- Back wall of a rack battery pack, with all its outside connections.
- Datum: x from the middle, z up from the pack's underside, seen in the frame's own axes. Outer face 680 mm behind the rack ears' front.
- Frame: floor z 1.2, side walls x = ±216.3. A removable cover lies at z 128.8; its side flanges hang to z 116.5. Screws come through floor and cover at x 0 and ±137, and through the sides at z 22 and 104, all 8.5 mm in front of this wall's outer face.
- Two battery connectors, bodies 25.4 x 55, at x = ±30, z 65; screw holes 36 x 40 apart. Cables are plugged by hand.
- Two live bus bars on M6 insulators inside, at x = ±150, z 52.3 and 77.7.
- Data card: slides out rearward through 84 x 36 at x -108, z 25; screws 96 apart.
- M6 earth stud at x 100, z 22. Inside, an M4 stud for the frame's bonding lead at x 120, z 22.
- Four fans at x = ±178 send out an estimated 84 m³/h.
- No 12 mm finger may get in.
- 2,000 a year; our tumbler takes 300 mm.

Live bars stand close behind this panel, so I want no loose nuts there. Screws for the frame, cover, connectors and card go into 20 tapped M3 collars instead. A collar lengthens the thread from 1.2 to 2.3 mm, more than four turns.

The panel is 1.2 mm galvanised sheet, turret-punched, with four flanges bent forward. The side flanges end at z 114.5, just under those of the cover. At 433 mm it is too long for the tumbler, so the flat is brushed.

The earth stud is an M6 x 25 screw from inside, through a 6.6 mm hole, clamped by its own lock nut outside; the earth lead goes under a second nut. A pressed M6 stud could work loose here: it needs 1.6 mm of sheet, 0.4 mm more than there is.

Air leaves through 4 mm holes, far too small for a finger. There are 180 behind each pair of fans and 102 in a field above each side's connections, 564 in all. That is 564 x 12.6 = 7,100 mm², so if all 84 m³/h left here it would flow at 3.3 m/s. The airflow is still to be tested.

The connectors' openings are 26 x 55.6 mm, 0.3 mm clear all round.

With the card out, the panel breaks the finger rule: a hand fits through the 84 x 36 mm opening, and the live bars stand 50 mm behind it. This panel therefore carries a warning label, 80 x 30 mm, above the opening: unplug both battery cables and draw out all battery modules before the card's screws are undone. I have asked the card's designer for a blank plate, 106 x 40 mm, that closes the opening on the same two screws before a pack runs without its card. While a card is being changed, only the label keeps a hand from live bars.

CAD program (CadQuery, mm):

```python
"""Rear panel."""

import cadquery as cq

SIDES = (1, -1)
WIDTH, HEIGHT, DEPTH = 435, 130, 680
SHEET = 1.2
BEND = 2 * SHEET  # outside radius
OUT_X = WIDTH / 2
IN_X = OUT_X - SHEET
MID_Z = HEIGHT / 2
CEILING_Z = HEIGHT - SHEET
FLANGE, FLANGE_FIX = 13.5, 8.5  # a flange's edge and its fasteners, from the outside of the bend
COVER_EDGE_Z = HEIGHT - FLANGE
VENT_HOLE_D, VENT_PITCH, VENT_COLUMN = 4, 5.5, 4.8
REAR_VENT_X, REAR_VENT_COUNT, UPPER_VENT_AT, UPPER_VENT_COUNT = 185, (9, 20), (104, 104), (17, 6)
PANEL_FLANGE_Z = (8, COVER_EDGE_Z - 2)
PANEL_Y = DEPTH - SHEET
INSULATOR_X = 150
PORT_X = 30
PORT_SIZE = (25.4, 55, 79.5)
PORT_POLES = 25.4
PORT_HOLES = (36, 40)
BAR_ZS = (MID_Z + PORT_POLES / 2, MID_Z - PORT_POLES / 2)  # plus, minus
CARD_X = -108
CARD_Z = 25
CARD_SLOT = (84, 36)
CARD_SCREWS = 96
EARTH_STUD_AT = (100, 22)
BOND_XS = (55, 120)
M6_CLEAR = 6.6
COLLAR_H = {2: 0.8, 3: 1.1}  # by thread size
SERVICE_XS, PANEL_SCREW_Y, PANEL_SCREW_ZS = (-137, 0, 137), DEPTH - FLANGE_FIX, (22, 104)


def middle(pair):
    return (pair[0] + pair[1]) / 2


def span(pair):
    return pair[1] - pair[0]


def about(centre, size):
    return (centre - size / 2, centre + size / 2)


PORT_SCREWS = [(x, z) for s in SIDES for x in about(s * PORT_X, PORT_HOLES[0]) for z in about(MID_Z, PORT_HOLES[1])]
INSULATOR_SCREWS = [(s * INSULATOR_X, z) for z in BAR_ZS for s in SIDES]
CARD_PLATE_HOLES = [(CARD_X + s * CARD_SCREWS / 2, CARD_Z) for s in SIDES]

# Planes on the outside of each sheet, facing into the case
REAR_FACE = cq.Workplane("XZ", origin=(0, DEPTH, 0))
LOWER_FACE = cq.Workplane("XY", origin=(0, 0, SHEET))
UPPER_FACE = cq.Workplane("YX", origin=(0, 0, CEILING_Z))
RIGHT_FACE = cq.Workplane("ZY", origin=(IN_X, 0, 0))
LEFT_FACE = cq.Workplane("YZ", origin=(-IN_X, 0, 0))


def block(xs, ys, zs):
    """A box given by its three ranges."""
    return cq.Workplane("XY").box(span(xs), span(ys), span(zs)).translate((middle(xs), middle(ys), middle(zs)))


def rounds(face, points, d, depth, start=0):
    """A cylinder at each point, from start inward."""
    return face.workplane(offset=start).pushPoints(points).circle(d / 2).extrude(depth)


def collars(body, face, points, t, d=3):
    """Extruded and tapped collars on the inside of a sheet."""
    body = body.union(rounds(face, points, d + t, COLLAR_H[d], t))
    return body.cut(rounds(face, points, d, t + COLLAR_H[d]))


def vent_holes(centres, count):
    """Staggered round holes, in columns by rows about each centre."""
    columns, rows = count
    return [
        (x + (c - (columns - 1) / 2) * VENT_COLUMN, z - (r + c % 2 / 2 - (rows - 0.5) / 2) * VENT_PITCH)
        for x, z in centres
        for c in range(columns)
        for r in range(rows)
    ]


half, end = IN_X - BEND, DEPTH - FLANGE

# Back sheet with the lower and upper flanges
panel = (
    block((-half, half), (end, DEPTH), (SHEET, CEILING_Z))
    .edges("|X and >Y")
    .fillet(BEND)
    .cut(
        block((-half, half), (end, PANEL_Y), (2 * SHEET, CEILING_Z - SHEET))
        .edges("|X and >Y")
        .fillet(BEND - SHEET)
    )
)

# Side flanges
side_flanges = (
    block((-IN_X, IN_X), (end, DEPTH), PANEL_FLANGE_Z)
    .edges("|Z and >Y")
    .fillet(BEND)
    .cut(
        block((-IN_X + SHEET, IN_X - SHEET), (end, PANEL_Y), PANEL_FLANGE_Z)
        .edges("|Z and >Y")
        .fillet(BEND - SHEET)
    )
)
panel = panel.union(side_flanges)

# Openings for the ports and the card
panel = panel.cut(
    REAR_FACE.pushPoints([(s * PORT_X, MID_Z) for s in SIDES])
    .rect(PORT_SIZE[0] + 0.6, PORT_SIZE[1] + 0.6)
    .extrude(SHEET)
)
panel = panel.cut(REAR_FACE.pushPoints([(CARD_X, CARD_Z)]).rect(*CARD_SLOT).extrude(SHEET))

# Tapped collars
panel = collars(panel, RIGHT_FACE, [(z, PANEL_SCREW_Y) for z in PANEL_SCREW_ZS], SHEET)
panel = collars(panel, LEFT_FACE, [(PANEL_SCREW_Y, z) for z in PANEL_SCREW_ZS], SHEET)
panel = collars(panel, LOWER_FACE, [(x, PANEL_SCREW_Y) for x in SERVICE_XS], SHEET)
panel = collars(panel, UPPER_FACE, [(PANEL_SCREW_Y, x) for x in SERVICE_XS], SHEET)
panel = collars(panel, REAR_FACE, CARD_PLATE_HOLES + PORT_SCREWS, SHEET)

# Insulators, earth stud and bond stud
panel = panel.cut(rounds(REAR_FACE, INSULATOR_SCREWS, M6_CLEAR, SHEET))
panel = panel.cut(rounds(REAR_FACE, [EARTH_STUD_AT], M6_CLEAR, SHEET))  # for a screw: a pressed stud needs 1.6 of sheet
panel = panel.cut(rounds(REAR_FACE, [(BOND_XS[1], EARTH_STUD_AT[1])], 4, SHEET))

# Vents
vents = vent_holes([(s * REAR_VENT_X, MID_Z) for s in SIDES], REAR_VENT_COUNT)
vents += vent_holes([(s * UPPER_VENT_AT[0], UPPER_VENT_AT[1]) for s in SIDES], UPPER_VENT_COUNT)
panel = panel.cut(rounds(REAR_FACE, vents, VENT_HOLE_D, SHEET))

result = panel
```
